Inside a robot's shoulder, a loop of leads swings right over a running belt. Keep them apart. Datum: gearbox seat plane; positions (behind, above) the shoulder axis, mm.

- Pulleys, 90 and 32 in diameter, at (0, 0) and (201, −85): reach 30 out. Cover: 43 out.
- Posts: 12 diameter, M4, faces 25 out, at (80, −16), (67, −47).
- Four 8.5 mm screw heads, 12 out, on 38 × 77 high round the second pulley, may bear load.
- Leads: flat bundle 17.4 × 8.8, from a 32 mm hole at (133, −57), tied at (133, −77), running down, then looping to a guide that turns on the axis; its disc, 54 diameter, passes your part, and its arms sweep 48 round the axis, 33 to 42 out, from 30° ahead of straight down, through the rear, to straight up. The guide snaps off its tube.
- Housing wall: hull round radius 59.5 at (0, 0) and 8.5 at (102, −143), (243, −143), (243, −25). Bosses, 16 diameter: (90, 28), (240, −37), (240, −140), (110, −143), (27, −80).

It must come out for belt changes with the leads in place. 100 yearly.

Only 13 mm lie between pulleys and cover, and the leads need most of it. So this is a thin tray: a 1.2 mm floor whose underside clears the pulleys by 1.2, and a 1.2 mm rim that ends 0.5 under the cover. The leads get 10.6 mm between floor and cover.

Its free outline, with hollow legs below and a rim above, would need a costly mould. Printed PA12 does it without tooling.

The outline bends round the cover's bosses. It is open at the shoulder axis and at the cable hole, so the tray can be drawn out from under the loop once the tie is cut and the guide is snapped off. The guide must come off first: its arms lie over the floor, and the mouth at the axis is 41 wide, which passes the leads but not the disc. The round opening is 56, 1 mm clear of the turning disc. A pair of slots takes the tie.

Two screws on the posts hold one end. A push could bend the far end on to the second pulley, so four tubular legs, 8 in diameter and 19.2 long, stand on the screw heads round it.

CAD program (FreeCAD, mm):

```python
"""Pulley guard. A tray over the belt of axis 2, in which the harness's loop swings. It is open at the axis and at the window, so it comes off with the leads in place.
x runs outward, y to the rear and z up; the gearbox's seat plane lies at x = 95, and the shoulder axis (axis 2) at y = -215, z = 372."""

import math
import FreeCAD as App
import Part
from FreeCAD import Vector

SHOULDER_Y, SHOULDER_Z = -215, 372
LEAD_IN = 0.5
CLEAR = {3: 3.4, 4: 4.5, 5: 5.5, 6: 6.6, 10: 11}
BUTTON_HEAD = {3: (5.7, 1.65, 2), 4: (7.6, 2.2, 2.5), 6: (10.5, 3.3, 4)}  # ISO 7380: head, height, key
WASHERS = {4: (4.3, 9, 0.8), 5: (5.3, 10, 1), 10: (10.5, 20, 2)}  # ISO 7089: bore, outside, thickness
LARGE_PLATE = (62, 92, 6, 5)
LARGE_PLATE_SCREWS = (38, 77)
BELT_5M = (5, 15, 0.57, 1, 1.5, 2)
MAIN_TEETH = (54, 18)
SHOULDER_BELT = 124
SHOULDER_BELT_SLOPE = 23
REDUCER_X = 95
HARNESS_WINDOW = (-82, 315, 32)  # within the loop of belt 2, which lifts off over the harness
GUARD_X, GUARD_FOOT_X, GUARD_WALL = (126.2, 127.4, 137.5), (120, 123), 1.2  # over the belt of axis 2: underside, floor and rail; its screws' seats
GUARD_PLAN = [(-250, 328, 6), (-200, 304, 40), (-165, 300, 60), (-100, 321, 30), (-72, 321, 4), (-72, 300, 0), (-94, 300, 0), (-94, 224, 48), (33, 224, 54),
              (33, 310, 40), (0, 347, 60), (-131, 388, 12), (-148, 410, 20), (-200, 427, 30), (-216, 427, 6)]  # y, z and radius of its corners
GUARD_POSTS, GUARD_POST_D, GUARD_LEG_D, GUARD_PLAY, GUARD_TIE_Z = (80, 17), 12, 8, 1, 295  # the posts are measured from the shoulder's axis
TRUMPET_DISC = 54
BUNDLE_SLOT = (20, 10)
BOOT_TIE = (2.5, 1)
BOOT_TIE_HEAD = (4.5, 3.5, 4)
TIED_BUNDLE, TIE_PLAY = (17.4, 8.8), 0.3  # width and height to which a tie draws the flat bundle; the play of its slots
OUT = Vector(1, 0, 0)


def polar(radius, angle):
    return radius * math.cos(math.radians(angle)), radius * math.sin(math.radians(angle))


def pitch_radius(belt, teeth):
    return teeth * belt[0] / (2 * math.pi)


def centres(belt, teeth, loop):
    """The distance at which a belt of so many teeth is taut."""
    r1, r2 = (pitch_radius(belt, n) for n in teeth)
    distance = loop * belt[0] / 2
    for _ in range(20):
        a = math.asin((r1 - r2) / distance)
        distance = (loop * belt[0] - r1 * (math.pi + 2 * a) - r2 * (math.pi - 2 * a)) / (2 * math.cos(a))
    return distance


def boss(place, diameter, x):
    """A cylinder along x between two values, at a place in y and z."""
    return Part.makeCylinder(diameter / 2, x[1] - x[0], Vector(x[0], *place), OUT)


def seat(place, diameter, x):
    """A bore with a lead-in."""
    cone = Part.makeCone(diameter / 2, diameter / 2 + LEAD_IN, LEAD_IN, Vector(x[1] - LEAD_IN, *place), OUT)
    return boss(place, diameter, (x[0], x[1] - LEAD_IN)).fuse(cone)


def block(x, y, z):
    """A box between two values on each axis."""
    return Part.makeBox(x[1] - x[0], y[1] - y[0], z[1] - z[0], Vector(x[0], y[0], z[0]))


def both(value):
    return -value, value


def plan(x, inset=0):
    """The face within the guard's outline at x, drawn in by the inset."""
    points = [Vector(x, y, z) for y, z, _ in GUARD_PLAN]
    arcs, ends = [], []
    for i, (_, _, radius) in enumerate(GUARD_PLAN):
        before = (points[i] - points[i - 1]).normalize()
        after = (points[(i + 1) % len(points)] - points[i]).normalize()
        inward = OUT.cross(before + after) * (1 / (1 + before.dot(after)))
        corner = points[i] + inward * inset
        start = end = corner
        if radius:
            side = math.copysign(1, before.cross(after).x)  # negative at an inner corner
            radius -= side * inset
            length = radius * math.tan(before.getAngle(after) / 2)
            start, end = corner - before * length, corner + after * length
            centre = corner + inward * (side * radius)
            middle = centre + (corner - centre).normalize() * radius
            arcs.append((i, Part.Arc(start, middle, end).toShape()))
        ends.append((start, end))
    arcs, edges = dict(arcs), []
    for i, (start, _) in enumerate(ends):
        edges.append(Part.LineSegment(ends[i - 1][1], start).toShape())
        if i in arcs:
            edges.append(arcs[i])
    return Part.Face(Part.Wire(edges))


(under, floor, rail), (foot, seat_x), (window_y, window_z, _) = GUARD_X, GUARD_FOOT_X, HARNESS_WINDOW
axis, opening, heads = (SHOULDER_Y, SHOULDER_Z), TRUMPET_DISC + 2 * GUARD_PLAY, LARGE_PLATE[2] + WASHERS[5][2] + LARGE_PLATE[3]

GUARD_SLOPE = math.degrees(math.atan2(window_z - SHOULDER_Z, window_y - SHOULDER_Y))
along_y, along_z = polar(1, GUARD_SLOPE)
GUARD_THREADS = [(SHOULDER_Y + GUARD_POSTS[0] * along_y - v * along_z, SHOULDER_Z + GUARD_POSTS[0] * along_z + v * along_y) for v in both(GUARD_POSTS[1])]

motor_y, motor_z = polar(centres(BELT_5M, MAIN_TEETH, SHOULDER_BELT), -SHOULDER_BELT_SLOPE)
legs = [(SHOULDER_Y + motor_y + y, SHOULDER_Z + motor_z + z) for y in both(LARGE_PLATE_SCREWS[0] / 2) for z in both(LARGE_PLATE_SCREWS[1] / 2)]
leg_x = (REDUCER_X + heads, under)


def tie_slots():
    """Through the floor, with room for the tie's head above it; the leads run along z."""
    (width, thickness), (head_w, head_t, _) = BOOT_TIE, BOOT_TIE_HEAD
    slots = []
    for y in both((TIED_BUNDLE[0] + thickness + TIE_PLAY) / 2):
        slots.append(block((under, rail), [window_y + y + v for v in both((thickness + TIE_PLAY) / 2)],
                           [GUARD_TIE_Z + v for v in both(width / 2 + TIE_PLAY)]))
    middle = window_y + (head_t + TIE_PLAY) / 2
    slots.append(block((floor, rail), [middle + v for v in both((TIED_BUNDLE[0] + head_t + TIE_PLAY) / 2)],
                       [GUARD_TIE_Z + v for v in both(head_w / 2 + TIE_PLAY)]))
    return slots


guard = plan(under).extrude(OUT * (rail - under))
guard = guard.cut(plan(floor, GUARD_WALL).extrude(OUT * (rail - floor)))
guard = guard.cut(block((floor, rail), [window_y + y for y in both(BUNDLE_SLOT[0] / 2)], (GUARD_TIE_Z, window_z)))
guard = guard.cut(seat(axis, opening, (under, floor)))
guard = guard.cut(boss(axis, opening + 2 * LEAD_IN, (floor, rail)))
for slot in tie_slots():
    guard = guard.cut(slot)
guard = guard.multiFuse([boss(place, GUARD_POST_D, (foot, under)) for place in GUARD_THREADS]).removeSplitter()
for place in GUARD_THREADS:
    guard = guard.cut(seat(place, BUTTON_HEAD[4][0] + 1, (seat_x, floor)))
    guard = guard.cut(boss(place, CLEAR[4], (foot, floor)))
# they stand on the heads of the motor plate's screws and hold the floor off the motor's pulley
guard = guard.multiFuse([boss(place, GUARD_LEG_D, leg_x) for place in legs]).removeSplitter()
for place in legs:
    guard = guard.cut(boss(place, GUARD_LEG_D - 2 * GUARD_WALL, leg_x))

result = guard.removeSplitter()
Part.show(result)
```
